- Turns with a robot's shoulder shaft and pulls the long rod that moves the forearm.
- Datum: the shaft's axis and the arm's middle plane (mm).
- Shaft: 30 diameter, with a key 8 wide and 70 long that stands 3 proud. Bearing inner rings at ±44, 38 across, have to be held apart; the seals just outside them stay with the arm and must not be touched. The arm's side plates begin at ±42, with 48 openings round the shaft.
- Rod: its pin lies 200 from the shaft, between two prongs whose inner faces are at ±12. The joint has a bearing of 20 × 42 × 16 and must float sideways, as the rod is located at its other end.
- Load in a brake stop: up to 500 N m, reversing. With the elbow stretched, 7.2 kN comes along the rod, whose line then passes 48 from the shaft's axis.
- Sixty a year.

The part is a long hub with a thin arm, milled from both sides out of 6061-T6.

The hub runs from −44 to 44 mm and so spaces the two bearings. It is 52 mm across in the middle and 42 mm at the ends, where it passes through the side plates. Plain ends of that size would reach 2 mm all round beyond the 38 mm inner rings and rub on the bearings' seals, so both end faces are cut back by 0.5 mm outside a diameter of 38 mm.

The key puts 500 N m / 16.5 mm = 30 kN on a flank of 62 × 3 mm. That is 163 MPa, which the alloy takes, so no steel insert is needed. The keyway is broached to 7.97 mm and grips the key without play.

The arm is a 20 mm blade, which leaves 2 mm to each prong. It bows to one side, and is slimmest there, 34 mm deep. The rod's 7.2 kN passes 37 mm from that section's middle, which gives about 80 MPa.

The eye is bored to 42.01 mm right through. The bearing can slide in it, and the rod finds its own line.

The model, in CadQuery:

```python
"""Elbow rocker. A blade between the rod's rear prongs. Its bearing floats in the eye, for the front pivot locates the rod."""

import math
import cadquery as cq

ELBOW_ROCKER = 200
ROCKER_HUB = 26
PRONG_OUT = 40
BLADE = 10
SIDE_IN = 42
BEARINGS = {"3004": (20, 27, 42, 16), "6004": (20, 27, 42, 12), "6006": (30, 38, 55, 13), "6804": (20, 23.8, 32, 7), "6805": (25, 28.8, 37, 7),
            "NUP204": (20, 30, 47, 14), "NUP205": (25, 35, 52, 15)}
LEAD_IN = 0.5
SHAFT = 30
KEY_W = 8
KEYWAY_TO = 18.3
KEYWAY_W = KEY_W - 0.03


def polar(radius, angle, about=(0, 0)):
    return (about[0] + radius * math.cos(math.radians(angle)), about[1] + radius * math.sin(math.radians(angle)))


def heading(a, b):
    return math.degrees(math.atan2(b[1] - a[1], b[0] - a[0]))


def outline(*circles):
    """The outline drawn taut round circles (x, y, radius), anticlockwise; a negative radius is a hollow."""
    tangents = []
    for a, b in zip(circles, circles[1:] + circles[:1]):
        out = heading(a, b) - math.degrees(math.acos((a[2] - b[2]) / math.dist(a[:2], b[:2])))
        tangents.append((polar(a[2], out, a), polar(b[2], out, b)))
    sketch = cq.Workplane("XY").moveTo(*tangents[0][0])
    for (start, end), following in zip(tangents, tangents[1:] + tangents[:1]):
        sketch = sketch.lineTo(*end).tangentArcPoint(following[0], relative=False)
    return sketch.close()


def boss(d, half_height):
    return cq.Workplane("XY", origin=(0, 0, -half_height)).circle(d / 2).extrude(2 * half_height)


# the blade and the bearing's eye, with a lead-in on both sides
blade = (
    outline((0, 0, ROCKER_HUB - 1), (140, -34, -40), (ELBOW_ROCKER, 0, 26), (140, 0, 40))
    .extrude(BLADE, both=True)
    .faces(">Z").workplane(origin=(ELBOW_ROCKER, 0, BLADE))
    .hole(BEARINGS["3004"][2] + 0.01)
    .edges(cq.selectors.RadiusNthSelector(0)).chamfer(LEAD_IN)
)

rocker = (
    blade
    .union(boss(2 * ROCKER_HUB, PRONG_OUT))
    .union(boss(42, SIDE_IN + 1.5))
    .union(boss(BEARINGS["6006"][1], SIDE_IN + 2))  # the ends bear on the inner rings alone, clear of the seals
    .faces(">Z").workplane(origin=(0, 0, SIDE_IN + 2))
    .hole(SHAFT + 0.03)
    .faces(">Z").edges(cq.selectors.RadiusNthSelector(0)).chamfer(LEAD_IN)
)

keyway = cq.Workplane("XY").box(KEYWAY_TO, KEYWAY_W, 2 * SIDE_IN + 4, centered=(False, True, True))  # DIN 6885

result = rocker.cut(keyway)
```
